A car door rests with its lower edge across two horizontal supports, and this is one of them. Its rear 40 mm is fixed under a 40 mm square cross beam, and a rubber pad 275 x 30 mm lies on its top, starting 5 mm in front of the beam. It carries 980 N at the pad's middle and should survive the same load at the pad's far end; at the lowest position a frame member stands in the way, its top 30 mm below the support's top face and its near side 335 mm ahead of the beam's rear face. The workshop needs 4,000 a year, for oily and damp floors.

The piece is a cantilever with a flat top for the pad. A channel with its flanges down gives that from a single sheet: 3 mm S235, 40 mm wide to match the beam, and 33 mm deep.

At the beam's front edge, the load at the pad's middle makes 980 N x 142.5 mm = 140 N m. On about 1,500 mm³ that is 93 MPa. At the pad's far end the lever is 280 mm and the stress 183 MPa, still below 235.

Being 33 mm deep, it dips below the frame member's top when lowered, so it has to end before it. The length of 325 mm leaves 10 mm there and 5 mm beyond the pad. The flanges slope up over the last 19 mm to a nose 9 mm deep, where there is hardly any moment left to carry.

It is laser cut, bent twice at a 3 mm inside radius, welded under the beam and powder coated with it.

CAD program (CadQuery, mm):

```python
"""Arm, drawn upside down: its top face is on z = 0, its rear end at x = 0."""

import cadquery as cq

TUBE = 40
THIN = 3
ARM_L, ARM_H, ARM_NOSE, ARM_SLOPE = 325, 33, 9, 19


def channel(length, width, height, t):
    """Bent sheet along x: the web's outside on z = 0, the flanges up."""
    inside = (
        cq.Workplane("XY", origin=(0, 0, t))
        .box(length, width - 2 * t, height, centered=(False, True, False))
        .edges("|X and <Z")
        .fillet(t)
    )
    return (
        cq.Workplane("XY")
        .box(length, width, height, centered=(False, True, False))
        .edges("|X and <Z")
        .fillet(2 * t)
        .cut(inside)
    )


nose = (
    cq.Workplane("XZ")
    .polyline([(ARM_L, ARM_NOSE), (ARM_L, ARM_H), (ARM_L - ARM_SLOPE, ARM_H)])
    .close()
    .extrude(TUBE, both=True)
)
arm = channel(ARM_L, TUBE, ARM_H, THIN).cut(nose)

result = arm
```
